A lift carriage inside a robot's mast has to carry a camera bracket outside it, through a 32 mm wide slot in the mast's cover. From the bracket's flat back face, the cover's outer face lies 12 mm behind and the carriage's seat 37 mm behind, in a groove 20.1 mm wide and 2 mm deep with two M5 threads 22 mm apart, one above the other; the bracket has four M4 screws, 27 mm apart across and 18 mm in height, round the same centre, and a lead clamp 32 mm wide and 8 mm deep hangs 30 mm below it on two M3 screws 24 mm apart. The camera, 267 mm ahead and 138 mm higher, brings up to 47 N down and 20 N sideways; the mast is damp inside, and 50 are needed a year.

The slot and the bracket pull the shape two ways: narrow to pass, wide to hold. So it is a T, milled from 6061 and anodised.

The stem is 20 mm wide, which leaves 6 mm on each side in the slot, and its end fits the carriage's groove, which keeps it upright. It is 60 mm tall because the load mostly bends it downward. At the carriage 47 N × 304 mm is 14.3 N m, and the upper M5 screw takes about 290 N of it. The sideways push, held over half the stem's width, adds some 300 N to each screw.

The pad is 44 mm wide, so the bracket's four M4 threads fall outside the stem, and 8 mm thick, which leaves 4 mm to the cover. The two M5 heads sink into 10 mm counterbores, 1 mm below the face, and the bracket closes over them.

Two blind M3 threads in the pad's underside take the lead clamp.

CAD program (CadQuery, mm):

```python
"""Tongue. Reaches from the carriage through the mast's slot, and ends in a pad for the bracket."""

import cadquery as cq

SIDES = (-1, 1)
PITCH = {3: 0.5, 4: 0.7, 5: 0.8, 6: 1, 8: 1.25}
TAP_DRILL = {3: 2.5, 4: 3.3, 5: 4.2, 6: 5, 8: 6.8}
CLEAR = {3: 3.4, 4: 4.5, 5: 5.5, 6: 6.6, 8: 9}
COUNTERBORE = {4: 8, 5: 10, 6: 11, 8: 15}


def four(a, b):
    return [(s * a, t * b) for s in SIDES for t in SIDES]


TONGUE_H = 60
TONGUE_W = 20
TONGUE_L = 37
TONGUE_PAD = (44, 8)
TONGUE_SEAT = 6
TONGUE_SCREWS = [(0, s * 11) for s in SIDES]
CLAMP_SCREW_X = 12
CLAMP_SCREWS = [(s * CLAMP_SCREW_X, 0) for s in SIDES]
BRACKET_SCREWS = four(13.5, 9)


def tap(body, d, depth):
    """Blind tapped holes: the core hole runs three pitches further."""
    return body.cboreHole(TAP_DRILL[d], d, depth, depth + 3 * PITCH[d])


def tongue_outline():
    half = [(TONGUE_PAD[0] / 2, 0), (TONGUE_PAD[0] / 2, TONGUE_PAD[1]), (TONGUE_W / 2, TONGUE_PAD[1]), (TONGUE_W / 2, TONGUE_L)]
    return half + [(-x, y) for x, y in half[::-1]]


FRONT = cq.Workplane("XZ")
UNDERSIDE = cq.Workplane(cq.Plane((0, TONGUE_PAD[1] / 2, -TONGUE_H / 2), (1, 0, 0), (0, 0, -1)))

body = (
    cq.Workplane("XY")
    .polyline(tongue_outline())
    .close()
    .extrude(TONGUE_H / 2, both=True)
    .copyWorkplane(FRONT)
    .pushPoints(TONGUE_SCREWS)
    .cboreHole(CLEAR[5], COUNTERBORE[5], TONGUE_SEAT)
    .copyWorkplane(FRONT)
    .pushPoints(BRACKET_SCREWS)
    .hole(4)
)

result = tap(body.copyWorkplane(UNDERSIDE).pushPoints(CLAMP_SCREWS), 3, 10)
```
